Two people carry an 88 kg lifter and steer it on the crane, one at each end of its frame. Design the grip that each of them holds.

It mounts on the frame's flat steel top plate. From the plate's centre, its edge is straight at x = 150 mm in the middle, then spreads into two wings with corners at (197, ±129) and (137, ±189). Gloved fingers must close round the grip.

Watch the height: a base turns above the plate, and between 150 and 220 mm from the centre it leaves only 25 mm over the plate's top face. Reckon with half the lifter's weight, about 430 N, on one grip. Painted, used outdoors, 120 pieces a year.

With 25 mm of height, a grip that stands up is out. Even a 20 mm tube laid flat on the top plate would leave only 5 mm under the turning base. That clears the tube but not a hand: where the base stands over the grip, gloved fingers couldn't close round it, and when the base turns it could crush them. So the tube is welded flat under the frame's bottom plate, which has the same outline and whose underside lies 77 mm below the top plate's top face; that leaves 102 mm over the grip. The frame's cross beam stands 62 mm outside the grip, and a pane arched as far as the pads can lean stays some 70 mm below it, so a gloved hand has room all round. The brief names the top plate, so I ask the frame's designer to take both grips on the bottom plate instead, and to keep the underside of its wings free for them.

The tube is bent twice by 45° at a 60 mm radius, all in one plane. The grip runs across the front at x = 203 mm with about 100 mm straight. Its inner face is 43 mm beyond the plate's edge, which is room for a gloved hand. The legs turn back under the wings and lie against them for some 57 mm each, a good length to weld.

The wall is 2.5 mm. Half of 430 N, acting at most 110 mm from where the leg leaves the plate, gives 24 N·m and 44 MPa, so mild steel S235 is ample. It also bends and welds readily, and a tube bender needs no special tool for this shape.

The part in CadQuery (millimetres):

```python
"""Handle, welded under the frame's bottom plate. The origin is the middle of the grip, on the tube's axis;
the plate's centre lies at x = -203, and its underside at z = 10."""

from math import cos, radians, sin, tan
import cadquery as cq

CRANK = 45
HANDLE_D = 20
HANDLE_WALL = 2.5
HANDLE_R = 60
HANDLE_GRIP = 150
HANDLE_LEG = 100
HANDLE_END = cq.Vector(-HANDLE_LEG * sin(radians(CRANK)), -HANDLE_GRIP / 2 - HANDLE_LEG * cos(radians(CRANK)), 0)
HANDLE_WAY = cq.Vector(sin(radians(CRANK)), cos(radians(CRANK)), 0)

# each bend starts and ends this far from its corner
BEND = HANDLE_R * tan(radians(CRANK / 2))
BEND_X = -BEND * HANDLE_WAY.x
BEND_Y = HANDLE_GRIP / 2 + BEND * HANDLE_WAY.y

path = (
    cq.Workplane("XY")
    .moveTo(HANDLE_END.x, HANDLE_END.y)
    .lineTo(BEND_X, -BEND_Y)
    .tangentArcPoint((0, -HANDLE_GRIP / 2 + BEND), relative=False)
    .lineTo(0, HANDLE_GRIP / 2 - BEND)
    .tangentArcPoint((BEND_X, BEND_Y), relative=False)
    .lineTo(HANDLE_END.x, -HANDLE_END.y)
    .wire()
)

result = (
    cq.Workplane(cq.Plane(origin=HANDLE_END, xDir=(0, 0, 1), normal=HANDLE_WAY))
    .circle(HANDLE_D / 2)
    .circle(HANDLE_D / 2 - HANDLE_WALL)
    .sweep(path)
)
```
